A bag with 5 L of culture rocks in a tray, and this is the surface it lies on. From the top of the tray's steel floor, two ledges stand 41 mm high, 15 mm wide and 424 mm long, with outer edges 205 mm to either side of the middle; 1 mm tape lies on them. A foam layer 6 mm high supports the middle. A heated plate of 210 × 380 × 1.5 mm, on a 1 mm seal 6 mm wide, must end flush with the surface. At each end an upright bag hook, 340 mm wide, has its inner face 221.2 mm from the middle. A 1.7 kg lid rests on the side rims, 45 mm up. Spills must stay in; the heater reaches 60 °C. 400 a year.

The bag needs a smooth trough without seams. I vacuum form it from 3.5 mm flame-retardant ABS, because 400 large shells a year don't pay for an injection mould. The finished wall is taken as 3 mm.

The trough's floor is about 294 mm wide between its rounded corners and lies 33.5 mm below the rims. Its sides lean outward by about 36°, which guides the bag and frees the part from the mould. At both ends a ramp rises by about 10.5 mm toward the hooks, so the bag isn't bent over a sharp step.

A seat 2.5 mm deep takes the seal and heated plate, which end flush. Its flanks flare by 30°, and a 198 × 368 mm opening leaves the 6 mm ledge for the seal. The rims lie on the taped ledges, and their lips hang 12 mm over the outside. Routing trims the lips and opening, and cuts the ends back to 1.5 mm from each hook; elastic sealant fills the gaps. Warmed by 20 °C, the 439 mm of ABS between them grows about 0.55 mm more than the steel. Gaps of 0.1 mm would leave only 0.2 mm free in all, before any routing error.

CAD program (CadQuery, mm):

```python
"""Tray shell. The top of the tray's steel floor is at Z = 206; X and Y start from the tray's middle."""

import math
import cadquery as cq

SIDES = (-1, 1)
GAP = 0.3
TRAY = dict(x=205, y=237.5, z=205, thick=1, flange_y=212, hem=8)
SHELL = dict(x=215, y=225.9, wall=3, floor=153, rim=177, top=251, lip=239, ramp=(198, 231), r=(12, 8, 5))
HEAT_PLATE = dict(x=105, y=190, thick=1.5, r=8, lap=6, hole=42, edge_r=1)
SEAT = dict(flare=30, r=3.5, root_r=1)  # the heat plate lies in it, flush with the trough's floor
FOAM = 6
SEAL = 1
JAW = dict(x=188, y=222.4, ear_x=172, top=231.2, edge=-248.4, foot=18)
BAG_HOOK = dict(x=170, low=214, tip=-227, rod=6, play=0.4, r=3, notch_r=4.5, sealant=1.5)  # for the 6 mm rod in the bag's end; the sealant's gap lets the warm shell grow
CLAMP_SHEET = 1.2
TRAY_TOP = TRAY["z"] + TRAY["thick"]
SEAT_Z = TRAY_TOP + FOAM + SHELL["wall"]
PLATE_Z = SEAT_Z + SEAL
SHELL_FLOOR = PLATE_Z + HEAT_PLATE["thick"]


def shell_body(inset=0.0, floor=TRAY_TOP, length=SHELL["y"]):
    """All that lies under the tray's surface: a trough between two rims, with a ramp up to each bag hook."""
    s, (floor_r, rim_r, lip_r) = SHELL, SHELL["r"]
    # how far the inset moves the corners of the trough's banks and of the outer sides
    bank = inset * math.tan(math.atan2(s["top"] - SHELL_FLOOR, s["rim"] - s["floor"]) / 2)
    side = inset * math.tan(math.atan2(s["top"] - s["lip"], 1) / 2)
    foot = floor + inset
    half = [
        (s["floor"] + bank, SHELL_FLOOR - inset),
        (s["rim"] + bank, s["top"] - inset),
        (s["x"] - 1 - side, s["top"] - inset),
        (s["x"] + (s["lip"] - foot) / (s["top"] - s["lip"]) - side, floor),
    ]
    body = (
        cq.Workplane("XZ", origin=(0, length, 0))
        .polyline(half[::-1] + [(-x, z) for x, z in half])
        .close()
        .extrude(2 * length)
    )
    for (x, z), r in zip(half, (floor_r + inset, rim_r - inset, lip_r - inset)):
        body = (
            body.edges("|Y")
            .filter(lambda e: abs(abs(e.Center().x) - x) + abs(e.Center().z - z) < 0.01)
            .fillet(r)
        )

    start, end = s["ramp"]
    slope = (end - SHELL_FLOOR) / (s["y"] - start)
    drop = inset * math.hypot(1, slope)
    low = SHELL_FLOOR - 20 * slope - drop
    ramp = (
        cq.Workplane("YZ", origin=(-s["rim"] - 5, 0, 0))
        .polyline([(start - 20, low), (length, low), (length, SHELL_FLOOR + (length - start) * slope - drop)])
        .close()
        .extrude(2 * (s["rim"] + 5))
    )
    body = body.union(ramp).union(ramp.mirror("XZ"))
    body = (
        body.faces()
        .filter(lambda f: abs(f.Center().x) < 1 and 0.2 < abs(f.normalAt().y) < 0.9 and f.normalAt().z > 0)
        .edges()
        .filter(lambda e: abs(e.Center().y) < length - 1)
        .fillet(rim_r + inset)
    )

    flare, deep = math.radians(SEAT["flare"]), SHELL_FLOOR - SEAT_Z
    seat = (
        cq.Workplane(cq.Plane((0, 0, SHELL_FLOOR - inset), (1, 0, 0), (0, 0, -1)))
        .placeSketch(heater_outline(GAP + (deep - inset) * math.tan(flare) + inset / math.cos(flare)))
        .extrude(deep, taper=SEAT["flare"])
    )
    body = body.cut(seat)

    def level(z):
        return body.faces("|Z").filter(lambda f: abs(f.Center().z - z + inset) < 0.01)

    body = body.newObject(level(SHELL_FLOOR).val().innerWires()[0].Edges()).fillet(SEAT["r"] - inset)
    return level(SEAT_Z).edges().fillet(SEAT["root_r"] + inset)


def heater_outline(grow=0.0):
    return (
        cq.Sketch()
        .rect(2 * (HEAT_PLATE["x"] + grow), 2 * (HEAT_PLATE["y"] + grow))
        .vertices()
        .fillet(max(HEAT_PLATE["r"] + grow, 5))
        .reset()
    )


def hook_notches():
    """Seen from above: the shell's ends are cut back to the bag hooks."""
    h, long = BAG_HOOK, 20
    y = JAW["y"] - CLAMP_SHEET - h["sealant"] + long / 2
    return (
        cq.Sketch()
        .push([(0, k * y) for k in SIDES])
        .rect(2 * (h["x"] + h["notch_r"]), long)
        .reset()
        .vertices()
        .fillet(h["notch_r"])
        .reset()
    )


shell = shell_body().cut(shell_body(SHELL["wall"], TRAY_TOP - 5, SHELL["y"] + 5))
for k in SIDES:
    skirt = (
        cq.Workplane("XY")
        .center(k * (TRAY["x"] - 5 + 250) / 2, 0)
        .rect(250 - (TRAY["x"] - 5), 500)
        .extrude(SHELL["lip"])
    )
    shell = shell.cut(skirt)
for outline in (heater_outline(-HEAT_PLATE["lap"]), hook_notches()):
    opening = (
        cq.Workplane("XY", origin=(0, 0, TRAY_TOP))
        .placeSketch(outline)
        .extrude(SHELL["top"] - TRAY_TOP)
    )
    shell = shell.cut(opening)

result = shell
```
